Eight jaws of an O-ring gripper, 45° apart, ride on this piece, which must open them all by 8 mm as its piston rod moves 16 mm with up to 1,900 N. Heights count from the shoulder of the rod, 17.93 mm across: ahead of it is a 15.95 mm nose 9 mm long, with a 1 mm circlip seated at 6.5 mm and up to 23.4 mm across its lugs; at rest the jaws' slopes begin 10.5 mm up at radius 17 mm, inside a 43 mm bore. Midway between the jaws lie the eight arms of a star, 4 mm wide, their undersides 25.5 mm up at the lowest, which the piece must not touch at full stroke, and a hole 3.5 mm wide at radius 16 mm in the part behind, in line with one arm, can keep it from turning; 150 a year, greased, five million strokes.

Half a millimetre out for each millimetre forward means a taper of 26.6° a side. I run it from 42 mm diameter, just inside the bore, to 30 mm at the top, 14.5 mm up, so the jaws have cone under them over the whole stroke.

At full stroke that top stands 30.5 mm up, 5 mm past the undersides of the arms. So I cut eight slots, 6 mm wide, down to 9 mm; their floors then stop 0.5 mm short of the arms. The slots must stay in line, so a 3 mm hole in the back takes a pin that slides in the part behind.

A 25 mm recess gives the circlip's lugs room. The jaws press on narrow lines, so I turn it from 16MnCr5, case-harden it to 59 HRC and grind the taper, the bore and the back.

CAD program (CadQuery, mm):

```python
"""Cone."""

import math
import cadquery as cq

JAWS = 8
JAW_PITCH = 360 / JAWS
JAW_ANGLES = [k * JAW_PITCH for k in range(JAWS)]
ARM_ANGLES = [a + JAW_PITCH / 2 for a in JAW_ANGLES]
STROKE = 8
PISTON_STROKE = 16  # a cone of 1 : 1 on the diameter
TAPER = STROKE / PISTON_STROKE
EDGE, LEAD_IN = 0.3, 0.5
NOSE_D = 16
NOSE_L = 9
CONE_D = 42
CONE_RIM = 2.5
CONE_L = 14.5
CONE_RECESS_D = 25
CONE_SEAT = 6.5
CONE_FILLET = 0.5
CONE_SLOT_W = 6
GUIDE_R = 16
GUIDE_SEAT = 5
GUIDE_D = 3
CONE_TOP_D = CONE_D - 2 * TAPER * (CONE_L - CONE_RIM)


def polar(r, angle):
    return r * math.cos(math.radians(angle)), r * math.sin(math.radians(angle))


cone = (
    cq.Workplane("XZ")
    .moveTo(NOSE_D / 2, EDGE)
    .lineTo(NOSE_D / 2 + EDGE, 0)
    .lineTo(CONE_D / 2 - LEAD_IN, 0)
    .lineTo(CONE_D / 2, LEAD_IN)
    .lineTo(CONE_D / 2, CONE_RIM)
    .lineTo(CONE_TOP_D / 2, CONE_L)
    .lineTo(CONE_RECESS_D / 2 + EDGE, CONE_L)
    .lineTo(CONE_RECESS_D / 2, CONE_L - EDGE)
    .lineTo(CONE_RECESS_D / 2, CONE_SEAT + CONE_FILLET)
    .tangentArcPoint((CONE_RECESS_D / 2 - CONE_FILLET, CONE_SEAT), relative=False)
    .lineTo(NOSE_D / 2, CONE_SEAT)
    .close()
    .revolve(360, (0, 0), (0, 1))
)

cone = (
    cone.faces("<Z")
    .workplane(origin=(*polar(GUIDE_R, ARM_ANGLES[0]), 0))
    .cskHole(GUIDE_D, GUIDE_D + 2 * EDGE, 90, depth=GUIDE_SEAT)
)

slot = (
    cq.Workplane("YZ", origin=(0, 0, NOSE_L))
    .box(CONE_SLOT_W, CONE_L, CONE_D / 2, centered=(True, False, False))
    .edges("|X")
    .fillet(CONE_FILLET)
)
for angle in ARM_ANGLES:
    cone = cone.cut(slot.rotate((0, 0, 0), (0, 0, 1), angle))

result = cone
```
